One lens in a microscope objective has to be shifted sideways by up to 0.05 mm each way during test, then fixed; this part carries it. Heights start at the ledge it stands on, a flat ring from 22 to 24 mm diameter at the bottom of a 24 mm bore. The lens is 21 mm across with 20 mm to be kept clear. Its front face, convex with 133 mm radius, has its apex at 2.7, and its rear bulges 2.9 below the ledge. The rim of the glass spans heights 1.1 to 2.3. The next cell presses down at height 5 with 100 N and has a recess 22 mm across and 3.5 deep, in which an 18.5 mm lens hangs, its apex reaching down to height 3.3. Four pins, up to 1.8 mm thick, push at height 2.5. The lens axis must end up true to the part's outside within 0.002 mm. Yearly need is 2,000, used indoors at 10 to 40 C.

The shift sets the outside: a 23.9 mm rim in the 24 mm bore gives 0.05 mm each way. The cell is turned from free-cutting brass and blackened with stock left on. Rim and faces are cut to size only after the lens is bonded in and its axis trued, so the lens pocket can be an easy 21.1 mm.

The lens enters from the rear and rests on a seat round the 20 mm clear bore. Its rim stands about 0.4 mm into a well 22 mm wide and 1.5 mm deep, which takes a fillet of adhesive. The 100 N passes through the brass outside the well, 0.95 mm thick, and not through the glass.

In front, a spigot 21.6 mm across and 3 mm long gives the centring chuck a hold clear of the finished faces. It has 0.2 mm of room all round in the next cell's recess, more than the shift needs, and its 20 mm bore clears the hanging lens.

CAD program (OpenSCAD, mm):

```openscad
// Rear cell. The solid stands with its rear face at 0, on the ledge. LEDGE_Z, LENS_Z and CELL_FRONT
// are counted from the objective's shoulder, 1.2 below the ledge.

$fn = 96;

EDGE = 0.2;  // broken edges
BORE_D = 24;  // honed bore for the cells
LEDGE_Z = 1.2;  // the ledge that they stand on

// rear lens, S-FPL53 439950
LENS_D = 21;
LENS_CLEAR = 20;
LENS_Z = -1.7;
LENS_FRONT_RADIUS = -133;
LENS_THICKNESS = 5.6;

FLOATING_D = BORE_D - 0.1;  // the rear cell, which has room to be nudged until coma vanishes
BOND_PLAY = 0.1;  // adhesive round a lens, on the diameter
SPIGOT_D = 21.6;  // held by the centring chuck; it nests in the next cell
SPIGOT_H = 3;
RECESS_D = SPIGOT_D + 0.4;

CELL_FRONT = 6.2;
WELL_H = 1.5;  // adhesive well

// Height of a lens face at diameter d above its vertex.
function sag(radius, d) = radius - sign(radius) * sqrt(pow(radius, 2) - pow(d, 2) / 4);

// Where the front face of the lens rests, above the rear face of its cell.
seat_height = LENS_Z + LENS_THICKNESS + sag(LENS_FRONT_RADIUS, LENS_CLEAR) - LEDGE_Z;

height = CELL_FRONT - LEDGE_Z;

// Round piece, from the corners of its half section as [diameter, height].
module turned(corners) {
    rotate_extrude()
        polygon([for (c = corners) [c[0] / 2, c[1]]]);
}

turned([
    // outside, from the rear to the spigot
    [RECESS_D, 0],
    [FLOATING_D - 2 * EDGE, 0],
    [FLOATING_D, EDGE],
    [FLOATING_D, height - EDGE],
    [FLOATING_D - 2 * EDGE, height],
    [SPIGOT_D, height],
    [SPIGOT_D, height + SPIGOT_H],
    // inside, from the spigot back to the lens seat, the pocket and the adhesive well
    [LENS_CLEAR, height + SPIGOT_H],
    [LENS_CLEAR, seat_height],
    [LENS_D + BOND_PLAY, seat_height],
    [LENS_D + BOND_PLAY, WELL_H],
    [RECESS_D, WELL_H],
]);
```
